A servo with a 60 mm square flange, a 50 mm pilot, four M5 screws on a 70 mm circle and a 14 x 30 mm shaft has to be held in line with a ball screw, within 0.05 mm, on the end face of a stage's base. Measured from the screw's axis, that face has M4 threads at x ±45, 16 mm down and x ±40, 31 mm down, places for 4 mm dowels at x ±30, 31 mm down, and the machine's mounting face 37 mm down. A coupling of 39 mm diameter stands 24 mm out of the end face, with a 15.5 mm hub for the servo and an upright clamp screw 13 mm beside the axis and 19.5 mm out; torque is at most 2.2 N m, and we build 100 a year.

The shaft's length sets the depth. At 40 mm the 30 mm shaft ends 10 mm from the base and fills 14 mm of the hub. A block of 6061, milled and anodised, does this in one piece.

The 50 mm pilot bore is 10 mm long and made to H7, since its play counts towards the 0.05 mm. Behind it a 60 mm chamber, 30 mm deep, clears the coupling by 10.5 mm all round. Two 14 mm holes in the top open into the chamber, and through one a key reaches the clamp screw.

Hole positions alone would not hold 0.05 mm, so the bracket is centred on the screw's axis first and dowelled afterwards. Two 4.5 mm holes from the motor's face let the drill and reamer through to the dowel holes, which guide them into the base.

The M4 screws are sunk 10 mm, outside the servo's flange. The foot ends 36.5 mm below the axis, so it stays 0.5 mm clear of the mounting face.

The part in CadQuery (millimetres):

```python
"""Motor bracket.

The origin is on the screw's axis in the motor's face; Z runs towards the base, whose end face is at MOTOR_T, and Y is up.
The heights in END_SCREWS and END_DOWELS count up from the machine's mounting face, AXIS_Z below the axis.
"""

import math
import cadquery as cq

PITCH = {2: 0.4, 3: 0.5, 4: 0.7, 5: 0.8, 6: 1.0}
CLEAR = {2: 2.2, 3: 3.4, 4: 4.5, 5: 5.5, 6: 6.6}
RUN_ON = 3  # pitches of drilled hole under a blind thread
EDGE = 0.5
FLOOR = 12
DOWEL_D = 4
DOWEL_ROOM = 6
CENTRE_H = 25
AXIS_Z = FLOOR + CENTRE_H
MOTOR_W, MOTOR_H, MOTOR_T, MOTOR_CORNER = 100, 72, 40, 3
MOTOR_LIFT = 0.5  # its foot stays clear of the face that the base is bolted to
CHAMBER_D, CHAMBER_DEPTH, PILOT_D = 60, 30, 50
MOTOR_PCD, MOTOR_THREAD = 70, 12
MOTOR_HOLES = [(i * MOTOR_PCD / 2 / math.sqrt(2), j * MOTOR_PCD / 2 / math.sqrt(2)) for i in (-1, 1) for j in (-1, 1)]
KEY_HOLE_D, KEY_HOLE_X, KEY_HOLE_DEPTH = 14, 12.5, 16
END_SCREWS = [(side * x, z) for side in (-1, 1) for x, z in ((45, 21), (40, FLOOR / 2))]  # x, z of the M4 screws into the base's end
END_DOWELS = [(side * 30, FLOOR / 2) for side in (-1, 1)]
REAMER_WAY_D, REAMER_WAY = 4.5, MOTOR_T - DOWEL_ROOM  # from the motor's face to each dowel hole, for reaming it with the base
END_CBORE_D = 8
END_CBORE = 10


def both_sides(half):
    """A symmetric outline, anticlockwise, from its right half."""
    return [*half, *((-x, *rest) for x, *rest in reversed(half))]


MOTOR_OUTLINE = both_sides([(MOTOR_W / 2, MOTOR_LIFT - AXIS_Z), (MOTOR_W / 2, MOTOR_H - AXIS_Z - MOTOR_CORNER), (MOTOR_W / 2 - MOTOR_CORNER, MOTOR_H - AXIS_Z)])

motor_face = cq.Workplane("XY")
base_face = cq.Workplane("XY", origin=(0, 0, MOTOR_T))
top_face = cq.Workplane("XZ", origin=(0, MOTOR_H - AXIS_Z, MOTOR_T / 2))

screws = [(x, z - AXIS_Z) for x, z in END_SCREWS]
dowels = [(x, z - AXIS_Z) for x, z in END_DOWELS]

bracket = (
    cq.Workplane("XY")
    .polyline(MOTOR_OUTLINE)
    .close()
    .moveTo(0, 0)
    .circle(PILOT_D / 2)
    .extrude(MOTOR_T)
    .copyWorkplane(base_face)
    .circle(CHAMBER_D / 2)
    .cutBlind(-CHAMBER_DEPTH)
)
bracket = bracket.faces("<Z or >Z").edges().chamfer(EDGE)

# M5 threads for the motor
bracket = (
    bracket.copyWorkplane(motor_face)
    .pushPoints(MOTOR_HOLES)
    .circle((5 - PITCH[5]) / 2)
    .cutBlind(MOTOR_THREAD + RUN_ON * PITCH[5])
    .copyWorkplane(motor_face)
    .pushPoints(MOTOR_HOLES)
    .circle(5 / 2)
    .cutBlind(MOTOR_THREAD)
)

# counterbored holes for the end screws
bracket = (
    bracket.copyWorkplane(motor_face)
    .pushPoints(screws)
    .circle(CLEAR[4] / 2)
    .cutBlind(MOTOR_T)
    .copyWorkplane(motor_face)
    .pushPoints(screws)
    .circle(END_CBORE_D / 2)
    .cutBlind(END_CBORE)
)

# dowel holes, with a lead-in at the base's end
bracket = (
    bracket.copyWorkplane(base_face)
    .pushPoints(dowels)
    .cskHole(DOWEL_D, DOWEL_D + 2 * EDGE, 90)
    .copyWorkplane(motor_face)
    .pushPoints(dowels)
    .circle(REAMER_WAY_D / 2)
    .cutBlind(REAMER_WAY)
)

bracket = (
    bracket.copyWorkplane(top_face)
    .pushPoints([(-KEY_HOLE_X, 0), (KEY_HOLE_X, 0)])
    .circle(KEY_HOLE_D / 2)
    .cutBlind(KEY_HOLE_DEPTH)  # a key reaches the coupling's clamp screw here
)

result = bracket
```
